This part encloses the back of a desk robot's loudspeaker. 10,000 a year. Sizes in mm from the loudspeaker's axis and the plane of its front rim, rearward positive.
- At least 65 cm³, airtight, net of the loudspeaker.
- Loudspeaker: 50 across, rim 2 thick, 17 deep. Foam in front seals both it and this part, and needs pressing. Two 1 mm wires leave through a slide-in grommet, 5 wide.
- Screw bosses at ±30.3, ±19.5, level with the datum plane.
- Microphone seats, 15 across, at ±22.5, 29.3 up.
- Behind: a wall at 24, 30.4 wide, and motors at 28. Two passages lead between the motors to 66: from 25.9 to 12.8 below the axis, 25.4 wide, and from 3.1 below to 25.1 above, 26.4 wide.
- Below: a 29 wide charging board slopes from (5.3 back, 29.1 down) to (13.4 back, 35.9 down). A plug pushes it toward this part with 20 N; its middle 9 carries solder joints.
- Two bundles of leads pass down the back at ±21.

The space before the motors holds only about 59 cm³, and the loudspeaker fills part of that. So the cup grows two tails into the passages, 24.6 mm wide and ending 62.6 mm behind the rim. With them, about 75 cm³ remain behind the loudspeaker.

It is one ABS moulding with 1.2 mm walls, open to the front and drafted toward the back. The rim is 65.6 mm wide, and its flanks are cut at 60° to pass the microphone seats.

Four inner ribs have steps that centre the loudspeaker and press its rim on the foam, so the cup's four screws clamp both. The grommet's slot is open at the rim, and the wired loudspeaker goes in without threading.

Two outer ribs, 6.2 mm to each side of the middle, back the charging board clear of its solder joints, and a toe on each holds up its lower edge. Low fences on the back keep the leads in two lanes 8.4 mm wide.

CAD program (CadQuery, mm):

```python
"""Speaker cup. From the brief's datum, X runs across, Y up and Z rearward.

The constants that place the tails and the neighbours, and charge_spot, count in the robot's axes instead:
y rearward and z up from the ground, with the datum at y = -39.1 and z = 61.
"""

from math import atan2, cos, degrees, hypot, radians, sin, tan
import cadquery as cq

X, Z = cq.Vector(1, 0, 0), cq.Vector(0, 0, 1)
FRONT, REAR = -1, 1
SIDES = (1, -1)
HALF_D = 46
BOTTOM = 15.5
SKIN_DRAFT = 1
DRAFT = 0.6
CHIN_R = {FRONT: 26, REAR: 10}  # radii of the robot's lower front and rear edges
SPLIT = 18  # the robot's underside is lowest here, and rises to the front and rear
SPEAKER_Z = 61
LEDGE_Y = (-43, -40.5)
USB_ANGLE = 50
USB_SHELL = (8.94, 3.26, 7.5)  # USB Type-C receptacle, upright
RIB = 1.3
LANE_X = 21
LANE_W = 8.4
SMALL = 2.2
LARGE = 2.9
CLEAR = {SMALL: 2.5, LARGE: 3.2}
FOAM_T = 2
SQUEEZE = 0.7
SQUEEZED = SQUEEZE * FOAM_T
PCB_T = 1.6
CHARGE_SPAN = (-6.6, 4)
CHARGE_DEEP = 0.15 + USB_SHELL[2]
CHARGE_BACKING_X = 6.2
SPEAKER_D, SPEAKER_RIM, SPEAKER_TURN = 50, 2, -150
CUP_R, CUP_W, CUP_FLANK, CUP_DEEP, CUP_WALL, CUP_EAR = 28, 65.6, 60, 23.2, 1.2, (6.4, 2)
CUP_EARS, CUP_RIBS = [(s * 30.3, t * 19.5) for s in SIDES for t in SIDES], (35, 145, 215, 325)
TAIL_W, TAIL_Y, TAILS = 24.6, 23.5, [(35.5, 47.8), (58.4, 85)]  # lower and upper edge of each tail, in the robot's axes
GROMMET = (5, 7)
CUP_Y = LEDGE_Y[1] + SQUEEZED


def slope(angle):
    return tan(radians(angle))


def flare(width, height, length, draft=DRAFT):
    """Extrudes a rectangle from its narrow end, so that it widens by the draft."""
    grow = 2 * length * slope(draft)
    return (
        cq.Workplane("XY")
        .rect(width + grow, height + grow)
        .extrude(length, taper=draft)
        .rotate((0, 0, 0), (1, 0, 0), 180)
        .translate((0, 0, length))
    )


def floor_z(y):
    return BOTTOM + abs(y - SPLIT) * slope(SKIN_DRAFT)


def chin_centre(end):
    y = end * (HALF_D - CHIN_R[end])
    return y, floor_z(y) + CHIN_R[end] / cos(radians(SKIN_DRAFT))


def usb_plane(deep=0.0):
    """Square to the chin at the charging port, so deep under the skin."""
    out = cq.Vector(0, -cos(radians(USB_ANGLE)), -sin(radians(USB_ANGLE)))
    return cq.Plane(cq.Vector(0, *chin_centre(FRONT)) + out * (CHIN_R[FRONT] - deep), X, out)


def cup_outline(inset=0.0):
    """The speaker cup's rim: two arcs, four flanks that clear the microphones, and two upright sides."""
    r, x, c, s = CUP_R - inset, CUP_W / 2 - inset, cos(radians(CUP_FLANK)), sin(radians(CUP_FLANK))
    outline = cq.Sketch()
    for side in SIDES:
        outline = outline.arc((r * c, side * r * s), (0, side * r), (-r * c, side * r * s))
        corners = [(side * r * c, r * s), (side * x, (r - x * c) / s), (side * x, (x * c - r) / s), (side * r * c, -r * s)]
        for start, end in zip(corners, corners[1:]):
            outline = outline.segment(start, end)
    return outline.assemble().vertices("<X or >X").fillet(4 - inset).reset()


def charge_spot(up, deep=0.0):
    """y and z of a point so far up the charge board, and so deep behind its front face."""
    spot = usb_plane(CHARGE_DEEP + deep).toWorldCoords((0, up))
    return spot.y, spot.z


def grommet_plane(r):
    """In the speaker cup's wall beside the loudspeaker's terminals, so far from the middle."""
    angle = radians(90 + SPEAKER_TURN)
    out = cq.Vector(cos(angle), sin(angle), 0)
    return cq.Plane(out * r, Z.cross(out), out)


def grommet_slot():
    """The notch in the cup's rim that the grommet slides into."""
    r, deep = GROMMET[0] / 2, GROMMET[1]
    return (
        cq.Workplane(grommet_plane(CUP_R - 2))
        .moveTo(r, deep)
        .lineTo(r + 0.2, 0)
        .lineTo(-r - 0.2, 0)
        .lineTo(-r, deep)
        .threePointArc((0, deep + r), (r, deep))
        .close()
        .extrude(3)
    )


def cup_room(inset):
    """The cup's tub and its two tails as one solid, so far under their outer faces."""
    room = cq.Workplane("XY").placeSketch(cup_outline(inset)).extrude(CUP_DEEP - inset, taper=DRAFT)
    for low, high in TAILS:
        outline = cq.Sketch().rect(TAIL_W - 2 * inset, high - low - 2 * inset).vertices().fillet(4 - inset).reset()
        tail = (
            cq.Workplane("XY", origin=(0, (low + high) / 2 - SPEAKER_Z, CUP_DEEP - inset))
            .placeSketch(outline)
            .extrude(TAIL_Y - CUP_Y - CUP_DEEP, taper=DRAFT)
            .faces(">Z")
            .edges()
            .chamfer(1.5 - 0.6 * inset)
        )
        room = room.union(tail)
    return room


def backing_profile():
    """A rib of the cup, seen from the side: it backs the charge board beside the socket, and its toe keeps the board up."""
    toe, under = CHARGE_SPAN[0] - 0.1, SPEAKER_Z - CUP_R
    (toe_y, toe_z), (top_y, top_z) = charge_spot(toe), charge_spot(CHARGE_SPAN[1] + 0.3, PCB_T)
    corners = [(CUP_Y, under + 1.3), (CUP_Y, top_z + 0.1), (top_y, top_z), charge_spot(toe, PCB_T), (toe_y, toe_z), (toe_y + 3, toe_z + 0.1), (CUP_Y + CUP_DEEP - 3, under + 1.8)]
    return [(z - SPEAKER_Z, y - CUP_Y) for y, z in corners]


def make_speaker_cup():  # a shut box of 75 cm3 behind the loudspeaker
    part = cup_room(0)

    for x, y in CUP_EARS:
        dx, dy = x * 0.2, y * 0.4
        ear = (
            cq.Workplane("XY")
            .pushPoints([(x - dx / 2, y - dy / 2)])
            .slot2D(hypot(dx, dy) + CUP_EAR[0], CUP_EAR[0], degrees(atan2(dy, dx)))
            .pushPoints([(x, y)])
            .circle(CLEAR[SMALL] / 2)
            .extrude(CUP_EAR[1])
        )
        part = part.union(ear)

    fences = (  # fences of the leads' lanes
        cq.Workplane("XY", origin=(0, 0, CUP_DEEP))
        .pushPoints([(s * LANE_X + t * (LANE_W + RIB) / 2, 0) for s in SIDES for t in SIDES])
        .rect(RIB, 24)
        .extrude(2.8)
    )
    part = part.union(fences)

    grow = 2 * CUP_DEEP * slope(DRAFT)
    backing = (
        cq.Workplane("XY", origin=(0, -CUP_R, 0))
        .rarray(2 * CHARGE_BACKING_X, 1, 2, 1)
        .rect(1.1 + grow, 24 + grow)
        .extrude(CUP_DEEP, taper=DRAFT)
        .intersect(cq.Workplane("YZ").polyline(backing_profile()).close().extrude(CUP_R, both=True))
    )
    part = part.union(backing).cut(cup_room(CUP_WALL))

    # the ribs' steps centre the loudspeaker and press its rim on the gasket
    room = cup_room(CUP_WALL / 2)
    for angle in CUP_RIBS:
        press = flare(9, 0.95, CUP_DEEP - SPEAKER_RIM, 0.55).translate((SPEAKER_D / 2 - 2 + 4.5, 0, SPEAKER_RIM))
        centring = flare(9, 0.95, SPEAKER_RIM - 0.5 + 0.1, 0.55).translate((SPEAKER_D / 2 + 0.15 + 4.5, 0, 0.5))
        rib = press.union(centring).rotate((0, 0, 0), (0, 0, 1), angle)
        part = part.union(rib.intersect(room))

    return part.cut(grommet_slot())


result = make_speaker_cup()
```
